This base carries a 28-lead chip and its contacts on a 1.6 mm board at 150 °C. Datum: socket centre, board face; x along rows.

- Board: locating holes 2.1 mm at x -8, 1.6 mm at x +8.
- Chip: 18.1–18.4 x 8.7 mm, span 12.0 mm; leads rest at z 10.9.
- 28 contacts, 0.3 mm thick, 1.27 mm pitch, inserted from above, flexing outward. Foot y 4.85–12.6, underside z 2.6; barbed root 3.2 mm long about y 10.48, down to z 1.35. Soldered tails, 0.5 mm wide, alternate at y 9.53 and 11.43.
- Frame, sliding 2.7 mm down under 23 N: opening 21.4 x 16.76 mm, skirt z 8.1; bridges y ±4.75, beyond x ±10.7, bottom z 4.3; legs 3.1 mm wide, y ±7.6, x 12.5–13.5, bottom z 3.3, hooks 0.45 mm inward, z 4.
- Springs: 2.5 mm diameter, x and y ±11.5, bottoms z 1.5.
- 100,000 yearly; no side slides.

Soldered tails tie this part to the board, so it should expand like the board. I choose PPS with 40% glass, injection moulded in a straight pull.

Each contact gets a 0.42 mm comb slot, 0.12 mm wider than the strip, and a pocket for its root. Slot mouths are flared for insertion. The room under the combs is cored from below, which keeps the slot blades short.

The ribs stand 6.05 mm from the middle and slope back at the top to guide the lead tips. End guides 18.5 mm apart and four nibs centre the body.

The frame runs on corner posts and splines with about 0.1 mm of play and stops on the plate at z 5.4. Its hooks catch under ledges at z 4, which overlap them by 0.3 mm. Spring pockets are 2.8 mm wide.

Pegs of 2.0 and 1.5 mm fit the board one way only. Feet 0.7 mm high hold it off the board.

CAD program (CadQuery, mm):

```python
"""Base."""

from math import radians, tan
import cadquery as cq

PITCH, PER_ROW = 1.27, 14
SPAN, CHIP_W, CHIP_L = 12, 8.7, 18.4  # the largest such chip
CHIP_PLAY = 0.05
SIZE, CORNER_R, DRAFT, SHUT_OFF, PLAY, GUIDE_PLAY = 27, 1.2, 0.5, 3, 0.15, 0.1
EDGE = SIZE / 2
BAY_X = 8.9
LEG_X, LEG_Y, LEG_W = 12.5, 7.6, 3.1
BRIDGE_Y = 4.75
OPEN_Y = 8.45
OPEN_X = 10.7
CATCH_Z, HOOK, LEAD_IN = 4, 0.45, 0.3
STANDOFF, FOOT_IN, DECK_Z = 0.7, 10, 5.4
SILL_Z, FLOOR_Z = 3.2, 4
SEAT_X, SEAT_Y, WELL_Z = CHIP_L / 2 + CHIP_PLAY, CHIP_W / 2 + CHIP_PLAY, 10
END_X = OPEN_X - GUIDE_PLAY
SHELF_Y, SHELF_Z = 4.9, 10.7
RIB_IN, RIB_OUT, RIB_KNEE, RIB_Z, RIB_LAND = SPAN / 2 + CHIP_PLAY, 7.1, 11.7, 13.1, 0.2
POST_W, POST_IN, POST_OUT, POST_Z = 1.1, 4.7, 7.5, 14.1
POST_X = END_X - POST_W / 2
SPLINE_W, SPLINE_KNEE, SPLINE_Z = 0.9, 13.2, 14
GUIDE_Y, GUIDE_KNEE, GUIDE_Z, GUIDE_LAND = 5, 11.3, 12.9, 0.4
NIB_IN, NIB_OUT, NIB_Z = 4.5, 4.7, 11.6
RECESS_Y, RECESS_Z, VENT_X = 1.75, 7.5, 6.1
SLOT_IN, SLOT_OUT, SLOT_W, COMB_SLOT_W = 4.75, 12.75, 0.45, 0.42
SLOT_MOUTH, MOUTH_H, FLARE, ROOT_SLOT_W, TAIL_SLOT_W = 0.55, 0.2, 30, 0.35, 0.4
ROOM_X, ROOM_LOW, ROOM_HIGH = 9.2, 8, 10
CORES = [(8.3, 2.4, 2, 2.2, 6.2), (3.4, 3.2, 5.8, 1.1, 8.5)]  # x, y, length, width, top
PEG_X, PEG_DS, PEG_L = 8, (2, 1.5), 1.5
TOP_Z = 16
SKIRT_Z = 8.1
HOLE_PITCH = 23
TOE_Y = 12.6
SOLE_Z = 2.6
TAIL_IN, TAIL_OUT = 7.5 * PITCH, 9 * PITCH
TAIL_W = 0.5
ROOT_Y = (TAIL_IN + TAIL_OUT) / 2
ROOT_W, ROOT_Z = 3.2, 1.35  # it reaches under the toe, on which the contact is pressed in
POCKET_D = 2.8
SPRING_L = 6.6
SPRING_Z = SKIRT_Z - SPRING_L
ROW = [(i - (PER_ROW - 1) / 2) * PITCH for i in range(PER_ROW)]


def level(z):
    return cq.Workplane("XY", origin=(0, 0, z))


def four(z, x, y):
    return level(z).rarray(2 * x, 2 * y, 2, 2)


def lean(height, angle=DRAFT):
    return height * tan(radians(angle))


def mirrored(points):
    return [(-u, v) for u, v in reversed(points)]


def bar(plane, width, *outlines, offset=0):
    """Extrudes closed outlines to a width centred on the plane's offset."""
    sketch = cq.Workplane(plane).workplane(offset=offset - width / 2)
    for outline in outlines:
        sketch = sketch.polyline(outline).close()
    return sketch.extrude(width)


def extrude_down(sketch, top, bottom, taper=DRAFT):
    """Extrudes a sketch downward, with draft."""
    return sketch.extrude(top - bottom, taper=taper).mirror("XY", (0, 0, top))


def comb_rooms():
    """The room under each comb. It is cored from below, which keeps the mould's blades short."""
    width = 2 * (RIB_OUT + lean(RIB_Z - ROOM_HIGH) + lean(ROOM_HIGH, SHUT_OFF))
    rooms = cq.Workplane("XY").rect(2 * ROOM_X, width).extrude(ROOM_HIGH, taper=SHUT_OFF)
    between = [(SLOT_IN - lean(ROOM_LOW), 0), (SLOT_IN, ROOM_LOW),
               (RIB_OUT + lean(RIB_Z - ROOM_HIGH), ROOM_HIGH)]
    return rooms.cut(bar("YZ", SIZE, between + mirrored(between)))


def stations(tail_y):
    """Where the contacts with this tail stand: in every other slot, the second row turned half round."""
    first = (TAIL_IN, TAIL_OUT).index(tail_y)
    return [(side * x, side * tail_y) for side in (1, -1) for x in ROW[first::2]]


# Plate on four feet
plate = cq.Sketch().rect(SIZE, SIZE).vertices().fillet(CORNER_R)
base = level(STANDOFF).placeSketch(plate).extrude(DECK_Z - STANDOFF, taper=DRAFT)
feet = (
    cq.Workplane("XY").placeSketch(plate).extrude(STANDOFF)
    .cut(cq.Workplane("XY").rect(SIZE, 2 * FOOT_IN).extrude(STANDOFF))
    .cut(cq.Workplane("XY").rect(2 * FOOT_IN, SIZE).extrude(STANDOFF))
)
base = base.union(feet)

# Bays for the contacts
bay = [(TOE_Y - FLOOR_Z + SILL_Z, FLOOR_Z), (TOE_Y, SILL_Z), (EDGE, SILL_Z), (EDGE, DECK_Z)]
base = base.cut(bar("YZ", 2 * BAY_X, bay + mirrored(bay)))

# The well's floor, and the ridges that become the combs; their ribs funnel the leads' tips to within 0.1
back = RIB_OUT + lean(RIB_Z - FLOOR_Z), FLOOR_Z
shoulder = RIB_OUT + lean(RIB_Z - SHELF_Z), SHELF_Z
well = [back, shoulder, (SHELF_Y, SHELF_Z), (SHELF_Y, WELL_Z)]
base = base.union(bar("YZ", 2 * POST_X, well + mirrored(well)))
rib = [(RIB_IN, SHELF_Z), shoulder, (RIB_OUT, RIB_Z), (RIB_OUT - RIB_LAND, RIB_Z), (RIB_IN, RIB_KNEE)]
base = base.union(bar("YZ", 2 * ROW[-1], rib, mirrored(rib)))

# Corner posts, and sloped guides that centre the chip's ends and so bring its leads over the pads
base = base.union(
    four(DECK_Z, POST_X, (POST_IN + POST_OUT) / 2)
    .rect(POST_W, POST_OUT - POST_IN)
    .extrude(POST_Z - DECK_Z, taper=DRAFT)
)
crest = END_X - lean(GUIDE_Z - DECK_Z)
guide = [(SEAT_X - lean(GUIDE_KNEE - DECK_Z), DECK_Z), (END_X, DECK_Z), (crest, GUIDE_Z),
         (crest - GUIDE_LAND, GUIDE_Z), (SEAT_X, GUIDE_KNEE)]
base = base.union(bar("XZ", 2 * GUIDE_Y, guide, mirrored(guide)))

# Splines behind the posts run in the frame's corners and keep it level
spline_y = OPEN_Y - lean(TOP_Z - SKIRT_Z) - GUIDE_PLAY
spline = [(RIB_OUT, DECK_Z), (spline_y, DECK_Z), (spline_y, SPLINE_KNEE), (RIB_OUT, SPLINE_Z)]
for x in (POST_X, -POST_X):
    base = base.union(bar("YZ", SPLINE_W, spline, mirrored(spline), offset=x))

# A thin nib before each end rib rises between the chip's body and the bends of its leads
nib = [(SEAT_Y, WELL_Z), (SHELF_Y, WELL_Z), (SHELF_Y, SHELF_Z), (NIB_OUT, NIB_Z), (NIB_IN, NIB_Z)]
for side in (1, -1):
    base = base.union(
        bar("YZ", PITCH - COMB_SLOT_W, nib, mirrored(nib), offset=side * (ROW[-1] - PITCH / 2))
    )

# Recess and vent under the chip
for length, floor in (SIZE, RECESS_Z), (2 * VENT_X, 0):
    base = base.cut(extrude_down(level(GUIDE_Z).rect(length, 2 * RECESS_Y), GUIDE_Z, floor))

# Channels for the frame's bridges and legs; each hook rides over a chamfer and runs under a ledge
bridges = (
    level(DECK_Z)
    .pushPoints([(-EDGE, 0), (EDGE, 0)])
    .rect(2 * (EDGE - END_X), 2 * (BRIDGE_Y + GUIDE_PLAY))
)
base = base.cut(extrude_down(bridges, DECK_Z, 0))
ledge = LEG_X - PLAY
channel = [(ledge, CATCH_Z), (EDGE, CATCH_Z), (EDGE, DECK_Z), (ledge - LEAD_IN, DECK_Z),
           (ledge, DECK_Z - 2 * LEAD_IN)]
for y in (LEG_Y, -LEG_Y):
    base = base.cut(bar("XZ", LEG_W + 2 * PLAY, channel, mirrored(channel), offset=y))
base = base.cut(
    four(STANDOFF, EDGE, LEG_Y)
    .rect(2 * (EDGE - ledge + HOOK + PLAY), LEG_W + 2 * (PLAY + lean(CATCH_Z - STANDOFF)))
    .extrude(CATCH_Z - STANDOFF, taper=DRAFT)
)

# Spring pockets
springs = four(DECK_Z, HOLE_PITCH / 2, HOLE_PITCH / 2).circle(POCKET_D / 2)
base = base.cut(extrude_down(springs, DECK_Z, SPRING_Z))
base = base.cut(comb_rooms())

# For each contact a slot through comb and floor and a pocket for its root, all with flared mouths
slot = (SLOT_IN + SLOT_OUT) / 2, SLOT_OUT - SLOT_IN, SLOT_MOUTH
pocket = ROOT_Y, ROOT_W, SLOT_W - 2 * lean(FLOOR_Z - SOLE_Z)
for y, length, mouth, width, top, bottom, draft in ((*slot, COMB_SLOT_W, RIB_Z, ROOM_LOW, 0),
                                                    (*slot, SLOT_W, FLOOR_Z, SOLE_Z, DRAFT),
                                                    (*pocket, ROOT_SLOT_W, SOLE_Z, ROOT_Z - PLAY, DRAFT)):
    for across, end, taper in (width, bottom, draft), (mouth, top - MOUTH_H, FLARE):
        slots = level(top).rarray(PITCH, 2 * y, PER_ROW, 2).rect(across, length)
        base = base.cut(extrude_down(slots, top, end, taper))

# Holes for the tails
tails = (
    level(SOLE_Z)
    .pushPoints(stations(TAIL_IN) + stations(TAIL_OUT))
    .rect(TAIL_SLOT_W, TAIL_W + PLAY)
)
base = base.cut(extrude_down(tails, SOLE_Z, 0))

# Underside: cores under the ends and the well, and two unlike pegs that key the socket to its board
for x, y, length, width, top in CORES:
    base = base.cut(four(STANDOFF, x, y).rect(length, width).extrude(top - STANDOFF, taper=DRAFT))
for x, d in zip((-PEG_X, PEG_X), PEG_DS):
    base = base.union(
        cq.Workplane("XY", origin=(x, 0, -PEG_L))
        .circle(d / 2)
        .extrude(PEG_L + STANDOFF)
        .faces("<Z")
        .chamfer(LEAD_IN)
    )

result = base
```
